- Holds down a 16.5 kg battery pack in a sheet-metal box, and closes the pack's front side. Two are used.
- Datum: the underside of the box's floor, on the box's middle line; y runs toward the back wall.
- Pack: from y = -72 to 114, its top at 97.5 mm when its 3 mm foam pad is squeezed by 1 mm. Its edges have 2 mm chamfers.
- Back wall: inner face at y = 121.5, 1.5 mm thick, with a slot 26 mm wide from 96.9 to 99.1 mm high.
- Floor: 1.5 mm thick, with an M5 nut at y = -85.
- Lid: underside at 102.5 mm.
- Load: a 3 g bump lifts a strap with up to 272 N, as the two are not equally far from the pack's middle.
- The pack must come out with one tool, from above.
- Annual need 400.

One screw per strap is enough if the other end hooks in. The strap is therefore a Z: a tongue through the back wall's slot, a flat run over the pack, a leg down its front and a foot on the floor with a 5.5 mm hole for the M5 screw. Tightening the screw squeezes the pad, and the front leg stops the pack from sliding forward.

It is 1.5 mm 304 sheet, 25 mm wide. That fits the slot and leaves 3.5 mm under the lid. The tongue stands 4 mm out behind the wall, so it can't slip out while the foot is screwed down.

The pack is stiff and lifts the strap near its edges. At the back its flat top ends at y = 112, so that is 136 N on a 9.5 mm lever: 1.3 N m on 9.4 mm³, or 138 MPa, still under 304's yield of about 210 MPa. At the front the leg stands 7.5 mm from the screw's head, so the foot sees less, about 109 MPa.

A laser-cut strip with two right-angle bends needs no tooling.

The model, in CadQuery:

```python
"""Battery strap. Its tongue lies in a slot of the back wall; the foot's screw draws it down on the pack."""

import cadquery as cq

CLEAR = {3: 3.4, 4: 4.5, 5: 5.5, 6: 6.6, 8: 9, 10: 11, 12: 13.5}  # clearance holes by thread size
SHEET, SHEET_R = 1.5, 1.5
BOX_L = 246
BATTERY = (360, 186, 94)
BATTERY_AT = (92, 21)
PAD_T = 3
PAD_SQUEEZE = 1
BATTERY_TOP = SHEET + PAD_T - PAD_SQUEEZE + BATTERY[2]
STRAP_W = 25
STRAP_FOOT = 22
STRAP_TONGUE = 4
STRAP_FRONT = BATTERY_AT[1] - BATTERY[1] / 2
STRAP_SCREW_Y = STRAP_FRONT - 13

STRAP_END = BOX_L / 2 + STRAP_TONGUE
STRAP_OUTLINE = [
    (STRAP_END, BATTERY_TOP + SHEET),
    (STRAP_FRONT - SHEET, BATTERY_TOP + SHEET),
    (STRAP_FRONT - SHEET, 2 * SHEET),
    (STRAP_FRONT - STRAP_FOOT, 2 * SHEET),
    (STRAP_FRONT - STRAP_FOOT, SHEET),
    (STRAP_FRONT, SHEET),
    (STRAP_FRONT, BATTERY_TOP),
    (STRAP_END, BATTERY_TOP),
]


def bend_edges(*corners):
    """The edges along x through two (y, z) corners of the outline."""
    first, second = [cq.selectors.NearestToPointSelector((0, y, z)) for y, z in corners]
    return first + second


strap = (
    cq.Workplane("YZ")
    .polyline(STRAP_OUTLINE)
    .close()
    .extrude(STRAP_W / 2, both=True)
    # inside of the bends
    .edges(bend_edges(STRAP_OUTLINE[2], STRAP_OUTLINE[6]))
    .fillet(SHEET_R)
    # outside of the bends
    .edges(bend_edges(STRAP_OUTLINE[1], STRAP_OUTLINE[5]))
    .fillet(SHEET_R + SHEET)
)

screw_hole = (
    cq.Workplane("XY", origin=(0, STRAP_SCREW_Y, 0))
    .circle(CLEAR[5] / 2)
    .extrude(3 * SHEET)
)

result = strap.cut(screw_hole)
```
